Four M3x8 button-head screws, with heads 5.7 mm across, hold a drone's motor from below through a printed nylon floor 3.2 mm thick, each tightened to 0.3 N m, or about 500 N. A part is needed between heads and floor that keeps the mean pressure on the nylon under 8 MPa for years of vibration outdoors. About the motor's axis, the screws stand on a 16 mm circle in 3.4 mm holes, the floor has a 7 mm hole in the middle, and the pocket below it is 23 mm across; the motor's threads are 3.5 mm deep, must be engaged by at least 3 mm, and must not let a screw through towards the windings. Output is 800 a year.

Bare heads would press on 16 mm² each: 500 N / 16 mm² is about 30 MPa, far over the limit. One ring under all four heads solves that.

It is 22.4 mm across, which leaves 0.3 mm all round in the pocket, with a 7 mm hole to match the floor's. Less the four 3.4 mm screw holes, 319 mm² remain: 2,000 N / 319 mm² is 6.3 MPa.

The screws fix the thickness. With 3.2 mm of floor and 3 to 3.5 mm of thread, an 8 mm screw leaves 1.3 to 1.8 mm, so I take 1.5 mm sheet. The thread is then nominally engaged by 3.3 mm, with the tip 0.2 mm inside it. That margin is too small to trust: an M3x8 screw may be 0.29 mm longer or shorter, so a long one would come 0.09 mm through towards the windings, and the printed floor varies too. No sheet thickness cures this. Before the motor goes on, put each screw through ring and floor, and use only those that stand out by 3 to 3.5 mm.

A flat ring with round holes is a plain laser job. 5052 aluminium is light and does not rust, and tumbling takes off the burrs that would cut into the nylon.

The part in FreeCAD (millimetres):

```python
"""Clamp ring. Spreads the load of a motor's four screws over the pod's floor."""

import math
import FreeCAD as App
import Part
from FreeCAD import Vector

POD_RELIEF = 7
CLAMP_D, CLAMP_T = 22.4, 1.5  # under the pod's floor; at 0.3 N m on each screw it presses the nylon with 6 MPa
CLEAR = {2: 2.4, 3: 3.4}
MOTOR_HOLES = [(8 * math.cos(math.radians(a)), 8 * math.sin(math.radians(a))) for a in range(45, 360, 90)]  # M3 on a 16 mm circle

clamp = Part.makeCylinder(CLAMP_D / 2, CLAMP_T)
clamp = clamp.cut(Part.makeCylinder(POD_RELIEF / 2, CLAMP_T))
for x, y in MOTOR_HOLES:
    clamp = clamp.cut(Part.makeCylinder(CLEAR[3] / 2, CLAMP_T, Vector(x, y, 0)))

result = clamp
Part.show(result)
```
